On top of a bath mixer's spout, a pull-up diverter rod leaves the water. This part guides the rod and closes the opening. Heights are above the spot face on the spout, 19.5 mm wide.

- Below the face: an O-ring bore 14.5 mm wide and 2.2 mm deep, then M14×1 down to -5.5 mm. O-ring 12×1.5.
- Rod: 4.94 mm, sliding 5 mm.
- Lip seal on the rod: 5×8×2.1 mm.
- Under the seal sits a stop washer, 9 mm across and 1 mm thick, its top at 1.2 mm. An 8.6 mm spring presses on it from below.
- The rod's knob has a 14 mm bore. At rest it reaches down to 14 mm, and its floor is at 24.5 mm.
- Upward force: 170 N at 10 bar. Water to 80 °C.
- Visible. 30,000 needed yearly.

All the working surfaces share one axis, so the neck is turned from brass CW617N bar, with bore and thread cut in one chucking. It is chromed because it shows.

From below, a 9.4 mm pocket takes spring and washer. A gland 8 mm wide and 2.4 mm high holds the lip seal, and the washer rests on the step between them. Above, a 5 mm bore guides the rod over 19.9 mm.

The O-ring's groove, with a 12.1 mm root, doubles as thread relief. It leaves 1.2 mm for the 1.5 mm cord, a 20 percent squeeze, and 1.35 mm of wall round the pocket. The short thread is enough for 170 N.

An 18.5 mm foot seats on the spot face. The neck is 12.5 mm thick, to fit inside the knob, and ends 1 mm below the knob's floor. Two flats 11 mm apart take a spanner.

CAD program (FreeCAD, mm):

```python
"""Guide neck, upright; the spot face on the spout lies at z = 19."""

import FreeCAD as App
import Part
from FreeCAD import Vector

NECK_THREAD = (14, 1)
GLAND_W = 2.2
GLAND_DEEP = 1.2
GLAND_OVER = 0.5
NECK_Z = 19
NECK_D = 12.5
NECK_FOOT = 18.5
NECK_FLARE = 3
NECK_AF = 11
NECK_FLATS_Z = 31.4
NECK_BOTTOM = 13.5
NECK_TOP = 42.5
POCKET_D = 9.4
POCKET_Z = 20.2
STEM_D = 5
LIP_SEAL = (STEM_D, 8, 2.1)
LIP_GLAND = 2.4


def gland(thread):
    """The bore that an O-ring seals in above a thread, and the root of its groove."""
    return thread[0] + GLAND_OVER, thread[0] + GLAND_OVER - 2 * GLAND_DEEP


thread_r = NECK_THREAD[0] / 2
root = gland(NECK_THREAD)[1] / 2

# the O-ring's groove is the thread's relief
NECK_OUTLINE = [
    (thread_r - 0.6, NECK_BOTTOM),
    (thread_r, NECK_BOTTOM + 0.6),
    (thread_r, NECK_Z - GLAND_W),
    (root, NECK_Z - GLAND_W),
    (root, NECK_Z),
    (NECK_FOOT / 2, NECK_Z),
    (NECK_FOOT / 2, NECK_Z + 0.6),
    (NECK_D / 2, NECK_Z + NECK_FLARE),
    (NECK_D / 2, NECK_TOP - 0.4),
    (NECK_D / 2 - 0.4, NECK_TOP),
]

points = [(0, NECK_BOTTOM), *NECK_OUTLINE, (0, NECK_TOP), (0, NECK_BOTTOM)]
profile = Part.Face(Part.makePolygon([Vector(x, 0, z) for x, z in points]))
neck = profile.revolve(Vector(0, 0, 0), Vector(0, 0, 1), 360)
flare_edges = [
    e for e in neck.Edges
    if all(abs(v.Z - (NECK_Z + NECK_FLARE)) < 1e-6 for v in e.Vertexes)
]
neck = neck.makeFillet(1, flare_edges)

bottom = Vector(0, 0, NECK_BOTTOM)
neck = neck.cut(Part.makeCylinder(STEM_D / 2, NECK_TOP - NECK_BOTTOM, bottom))
neck = neck.cut(Part.makeCylinder(POCKET_D / 2, POCKET_Z - NECK_BOTTOM, bottom))
neck = neck.cut(Part.makeCylinder(LIP_SEAL[1] / 2, POCKET_Z + LIP_GLAND - NECK_BOTTOM, bottom))

# spanner flats
flats = [
    Part.makeBox(
        NECK_D, NECK_D, NECK_TOP,
        Vector(side * (NECK_AF + NECK_D) / 2 - NECK_D / 2, -NECK_D / 2, NECK_FLATS_Z),
    )
    for side in (1, -1)
]

result = neck.cut(flats)
Part.show(result)
```
